Tools bolt to this last piece of a robot arm, which passes all their load to a force sensor behind it. The sensor's front face is the datum. The sensor is 64 mm in diameter and 20 mm long, with a 20 mm pilot 3 mm high, eight M5 threads 8.5 mm deep on a 34 mm circle and a 5 mm pin 26 mm off axis, midway between two of the threads and 5 mm proud. The tool face lies 19.3 mm ahead and follows ISO 9409-1-80-6-M8. Behind the sensor, at −20 mm, is the face of a wrist cap of 103 mm diameter; its collar, 93.4 mm in diameter, reaches forward to −12 mm and carries, in a groove from −17 to −13.7 mm, an O-ring that stands 95 mm across when stretched into it, before it is squeezed, and seals in a 94 mm bore. Apart from that ring nothing may touch the cap. Loads are 20 kg and 107 N m, outdoors; 60 a year.

The piece has to be both a stiff tool face and a rain cover for the sensor, and to touch only the sensor. One turned 6061 part does both.

The tool face has the standard's six M8 threads on an 80 mm circle, an 8 mm pin hole and a 50 mm recess, 6 mm deep. The threads are 16 mm long, twice their diameter, for alloy that sees many tool changes. Their drill points stop about 2.5 mm short of the underside, so water can't pass.

Under the recess 13.3 mm of metal is left. Eight M5 heads sink 5 mm into it, and M5 x 16 screws then enter the sensor by 7.7 mm. A 20 mm bore and a blind 5 mm hole centre and clock it.

A skirt with a 4.5 mm wall surrounds the sensor and stops 0.5 mm short of the cap. Its 94 mm bore clears the collar by 0.3 mm, and a taper at its mouth leads it over the O-ring.

The part in CadQuery (millimetres):

```python
"""Tool flange. z runs toward the tool: the sensor's front face, the datum, lies at z = 42, and the tool face at z = 61.3."""

import math
import cadquery as cq

PITCH = {3: 0.5, 4: 0.7, 5: 0.8, 6: 1.0, 8: 1.25, 10: 1.5, 12: 1.75, 16: 2.0}
CLEAR = {3: 3.4, 4: 4.5, 5: 5.5, 6: 6.6, 8: 9, 10: 11, 12: 13.5, 16: 17.5}
TAP_DRILL = {3: 2.5, 4: 3.3, 5: 4.2, 6: 5, 8: 6.8, 10: 8.5, 12: 10.2, 16: 14}
COUNTERBORE = {3: 6.5, 4: 8, 5: 10, 6: 11, 8: 15, 10: 20}
DRILL_POINT = 118
LEAD = 0.5  # lead-in chamfer of bores and spigots
WRIST_3 = 154.3
SEAM = {1: 95, 2: 120, 3: 148, 4: 135, 5: 76, 6: 93}  # where each joint parts, along its own axis
RING_LAND = 0.5
FLANGE_CIRCLE, FLANGE_RECESS, FLANGE_BOLT, FLANGE_PIN = 40, 25, 8, 8  # ISO 9409-1-80-6-M8
CAP_LENGTH = 22
SENSOR_RADIUS = 32
SENSOR_LENGTH = 20
SENSOR_CIRCLE = 17
SENSOR_PILOT, SENSOR_PIN, SENSOR_PIN_CIRCLE = (10, 3), (5, 10), 26
SKIRT = (4.5, 15)  # wall and depth of the tool flange's skirt round the sensor
SKIRT_GAP = 0.5
SKIRT_LEAD = (0.7, 2)
LAND = 52 - RING_LAND


def polar(radius, angle, z=0):
    return radius * math.cos(math.radians(angle)), radius * math.sin(math.radians(angle)), z


def spread(count, start=0):
    return [start + k * 360 / count for k in range(count)]


def broken(points):
    """A turned profile (r, z); a third number chamfers that corner."""
    out = []
    for k, p in enumerate(points):
        if len(p) == 2:
            out.append(p)
            continue
        for q in (points[k - 1], points[(k + 1) % len(points)]):
            f = p[2] / math.dist(p[:2], q[:2])
            out.append((p[0] + (q[0] - p[0]) * f, p[1] + (q[1] - p[1]) * f))
    return out


def turned(points):
    return cq.Workplane("XZ").polyline(points).close().revolve(360, (0, 0, 0), (0, 1, 0))


def blind_hole(d, depth, tap=0, thread=0):
    """A drilled hole down from the origin: d to its full depth, tapped "tap" to "thread"."""
    r = d / 2
    mouth = [(tap / 2, 0), (tap / 2, -thread), (r, -thread)] if tap else [(r, 0)]
    tip = depth + r / math.tan(math.radians(DRILL_POINT / 2))
    return turned([(0, 0), *mouth, (r, -depth), (0, -tip)])


SKIRT_BORE = LAND - SKIRT[0]
FLANGE_FACE = WRIST_3 - SEAM[6]

seat, hem, floor = CAP_LENGTH + SENSOR_LENGTH, CAP_LENGTH + SKIRT_GAP, FLANGE_FACE - 6
profile = [
    (SENSOR_PILOT[0], seat, LEAD),
    (SENSOR_RADIUS + 1, seat),
    (SENSOR_RADIUS + 1, CAP_LENGTH + SKIRT[1], LEAD),
    (SKIRT_BORE, CAP_LENGTH + SKIRT[1]),
    (SKIRT_BORE, hem + SKIRT_LEAD[1]),
    (SKIRT_BORE + SKIRT_LEAD[0], hem),
    (LAND, hem, 0.3),
    (LAND, FLANGE_FACE, 1),
    (FLANGE_RECESS, FLANGE_FACE, LEAD),
    (FLANGE_RECESS, floor),
    (SENSOR_PILOT[0], floor),
]
piece = turned(broken(profile))

# flange bolts and pin
bolt_hole = blind_hole(TAP_DRILL[FLANGE_BOLT], 16 + 3 * PITCH[FLANGE_BOLT], FLANGE_BOLT, 16)
for angle in spread(6, 30):
    piece = piece.cut(bolt_hole.translate(polar(FLANGE_CIRCLE, angle, FLANGE_FACE)))
piece = piece.cut(blind_hole(FLANGE_PIN, 12).translate((FLANGE_CIRCLE, 0, FLANGE_FACE)))

# sensor screws and pin
piece = (
    piece.copyWorkplane(cq.Workplane("XY", origin=(0, 0, floor)))
    .polarArray(SENSOR_CIRCLE, 22.5, 360, 8)
    .cboreHole(CLEAR[5], COUNTERBORE[5], 5)
)
pin_hole = blind_hole(SENSOR_PIN[0], SENSOR_PIN[1] / 2 + 1.5).rotate((0, 0, 0), (1, 0, 0), 180)
piece = piece.cut(pin_hole.translate((SENSOR_PIN_CIRCLE, 0, seat)))

result = piece
```
